- Closes the magnetic circuit behind 14 magnets in a motor's turning bell and holds them against centrifugal force.
- Heights from the motor's mounting face.
- Magnets: outer faces on a 56.8 circle, 12 long from 10.5 to 22.5, 1.71 g each, glued in. About 90 µWb a pole, half going each way round.
- Above: an aluminium cap with a spigot 56.99 across from 20.55 up to a shoulder at 24.3, with pockets up to 22.55 for the magnets' ends. The spigot carries the ring.
- Below: a fixed rim ends at 9.
- Whole motor at most 68 across, and every gram counts.
- 14,500 rpm, outdoors.
- 3,000 a year.

The ring must conduct flux, so it is mild steel, turned inside and out in one chucking from tube and parted off. Turning both faces together keeps it in balance. It is phosphated and painted outside; the magnets' epoxy is spread over the whole bore, between and below them too, and seals it.

Half a pole's flux, 45 µWb, passes through 1.9 × 12 mm of wall at 2 T. That is close to saturation for mild steel: a thinner wall would leak more flux, and a thicker one adds mass at the largest radius. Speed hardly loads it. At 14,500 rpm its own mass gives about 16 MPa and the magnets' pull about 9.

The bore is 56.9, which leaves 0.05 for glue behind the magnets and 0.09 of interference on the spigot. The ring is 14.8 long, from the shoulder down to 0.5 above the fixed rim. All edges have 0.3 chamfers, which lead it onto the spigot.

CAD program (FreeCAD, mm):

```python
"""Flux ring. z = 0 is its lower end, 9.5 above the motor's mounting face."""

import FreeCAD as App
import Part
from FreeCAD import Vector

BODY_D = 60.7
EDGE = 0.3  # broken edges and small lead-ins
BASE_H = 9
CORE_D = 52
RING_Z, SEAM_Z = BASE_H + 0.5, 24.3
AIR_GAP = 0.4
MAGNET_T = 2
GLUE = 0.05
RING_BORE = CORE_D + 2 * (AIR_GAP + MAGNET_T + GLUE)  # the wall carries half a pole's flux at 2 tesla


def sleeve_of(outside, bore, length):
    tube = Part.makeCylinder(outside / 2, length)
    return tube.cut(Part.makeCylinder(bore / 2, length))


ring = sleeve_of(BODY_D, RING_BORE, SEAM_Z - RING_Z)
ring = ring.makeChamfer(EDGE, [e for e in ring.Edges if isinstance(e.Curve, Part.Circle)])

result = ring
Part.show(result)
```
